A gearmotor and a circuit board on the side of a robot tool need protection from knocks and loose cables in a dry hall. They sit on a frame 52.8 mm deep (y) and 73.8 mm high (z), with 8.5 mm corners, which stands 8 mm out from the tool's flat side. From the frame's centre, the Ø32 motor lies at y +6, z −16.5 and reaches 70 mm out from that side; the 38 × 32 mm board is centred at y −3.5, z +19.5. M3 threads enter the frame's edges 4 mm out from the side, at y −8.5 and +12.5 underneath and at z +1.5 and +26.5 behind. The annual requirement is one.

A five-sided hood that must slip closely over a frame could be folded from sheet, but that leaves seams and bend tolerances. For one piece it is simpler to hollow a block of 6061 and paint it outside. The inside and the frame's edges stay bare, since paint 0.05 to 0.1 mm thick on each would fill the 0.1 mm between them.

The inside measures 53 × 74 mm, 0.1 mm more than the frame on each side, so the frame locates the box and the screws only hold it. The cavity is 71.5 mm deep and clears the motor's end by 1.5 mm. Its corners have a radius of 8.5 mm, like the frame's, so a 16 mm cutter can reach the floor. The price is paid by the board: with a square upper front corner it would clear the box by only 0.18 mm there. The box can shift on the frame and take 0.14 mm of it, and the board 0.1 mm more in its 3.2 mm screw holes, so the two could touch. The board's designer is therefore asked to cut that corner off by 2 mm at 45°, which opens the gap to 1 mm and leaves 0.8 mm after both shifts. The cut must be checked at assembly, before the box goes on. The model below holds only the box.

Walls are 2 mm at the sides and 3 mm at the end, and the outer edges along its length are rounded to 2 mm. Four 3.4 mm holes, two underneath and two behind, keep the screws off the front.

The model, in OpenSCAD:

```openscad
// Side box. The tool's flat side is at x = 103 and the frame's centre at y = 25.5, z = -81.5; +y points behind, +z up.

$fn = 96;
eps = 0.01;

UP = [0, 0, 0];      // rotations that turn +z to the way of a hole
FRONT = [90, 0, 0];

CLEAR = 3.4;         // clearance hole for M3
WING_X = 103;
WALL = 3;
POCKET_R = 8.5;
BOX_X = 177.5;
BOX_Y = [-3, 54];
BOX_Z = [-120.5, -42.5];
BOX_T = 2;
BOX_SCREWS_UNDER = [for (y = [17, 38]) [107, y, BOX_Z[0]]];
BOX_SCREWS_BEHIND = [for (z = [-80, -55]) [107, BOX_Y[1], z]];

// A rectangle between two pairs of coordinates, with rounded corners.
module panel(u, v, r) {
    translate([u[0] + r, v[0] + r])
        offset(r = r)
            square([u[1] - u[0] - 2 * r, v[1] - v[0] - 2 * r]);
}

// A box between pairs of coordinates, with its edges along x rounded.
module block(x, y, z, r) {
    translate([x[0], 0, 0])
        rotate([90, 0, 90])
            linear_extrude(height = x[1] - x[0])
                panel(y, z, r);
}

// Clearance holes for screws, from the spots along the way.
module passed(d, spots, way, depth) {
    for (p = spots)
        translate(p)
            rotate(way)
                translate([0, 0, -eps])
                    cylinder(d = d, h = depth + eps);
}

t = BOX_T;
difference() {
    block([WING_X, BOX_X], BOX_Y, BOX_Z, 2);
    block([WING_X - eps, BOX_X - WALL], [BOX_Y[0] + t, BOX_Y[1] - t], [BOX_Z[0] + t, BOX_Z[1] - t], POCKET_R);
    passed(CLEAR, BOX_SCREWS_UNDER, UP, t + 0.5);
    passed(CLEAR, BOX_SCREWS_BEHIND, FRONT, t + 0.5);
}
```
